In the turning base joint of a welding robot, a 20 mm and a 21 mm cable loom rise side by side through a grease-filled reducer and need a standing duct that keeps the grease off them. Measured up from the floor of a 76 mm seat in the base, with a 61 mm hole below it, the reducer's pilot face closes the seat at 5 mm and must still seat on the base alone; a 2 mm O-ring lies in the seat's outer corner, the turning parts above have bores of at least 53 mm, and a 50 mm lip seal runs from 122.5 to 130.5 mm at up to 210 degrees/s. Bell-mouthed guides with sockets 50.1 mm wide are glued on from -8 to -1 mm and from 133 to 140 mm; 400 ducts are needed a year.

The lip seal fixes the outside at 50 mm, which also clears the 53 mm bores by 1.5 mm all round. The looms need 20 + 21 = 41 mm, so a 46 mm bore gives them 5 mm to shift and leaves a 2 mm wall. I turn it in one piece from 42CrMo4, as the seal needs a firm, round track.

The flange has to hold the tube without carrying the reducer. It is 75.9 mm wide, and its upper face meets the pilot 5 mm above the seat's floor. Its underside stays 0.3 mm clear of that floor, so the reducer seats on the base and not on the tube. Outside 71 mm the underside steps up to 1.6 mm, which squeezes the 2 mm O-ring by 0.4. The ring seals the seat and pushes the flange up against the pilot. Below the flange, a nose of 8.3 mm takes the lower guide's 7 mm socket.

The model, in FreeCAD:

```python
"""Cable tube, upright: z = 0 is its lower end, and the floor of the base's seat lies at z = 8."""

import FreeCAD as App
import Part
from FreeCAD import Vector

LEAD_IN = 0.5

TUBE_NOSE = 8
TUBE_LENGTH = 148
TUBE_ROOM = 0.3  # under its flange, which the O-ring holds up against the reducer's pilot, so that the carrier seats on the base alone

flange = TUBE_NOSE + TUBE_ROOM
rim = TUBE_NOSE + 1.6
shoulder = TUBE_NOSE + 5
short_lead = (rim - flange) / 3

# Points (diameter, z) along turned steps, with a lead-in on each edge
outside = [
    (50 - 2 * LEAD_IN, 0),
    (50, LEAD_IN),
    (50, flange),
    (71 - 2 * short_lead, flange),
    (71, flange + short_lead),
    (71, rim),
    (75.9 - 2 * LEAD_IN, rim),
    (75.9, rim + LEAD_IN),
    (75.9, shoulder - LEAD_IN),
    (75.9 - 2 * LEAD_IN, shoulder),
    (50, shoulder),
    (50, TUBE_LENGTH - LEAD_IN),
    (50 - 2 * LEAD_IN, TUBE_LENGTH),
]
inside = [
    (46 + 2 * LEAD_IN, 0),
    (46, LEAD_IN),
    (46, TUBE_LENGTH - LEAD_IN),
    (46 + 2 * LEAD_IN, TUBE_LENGTH),
]

points = [Vector(d / 2, 0, z) for d, z in outside + inside[::-1]]
profile = Part.Face(Part.makePolygon(points + points[:1]))

result = profile.revolve(Vector(0, 0, 0), Vector(0, 0, 1), 360)
Part.show(result)
```
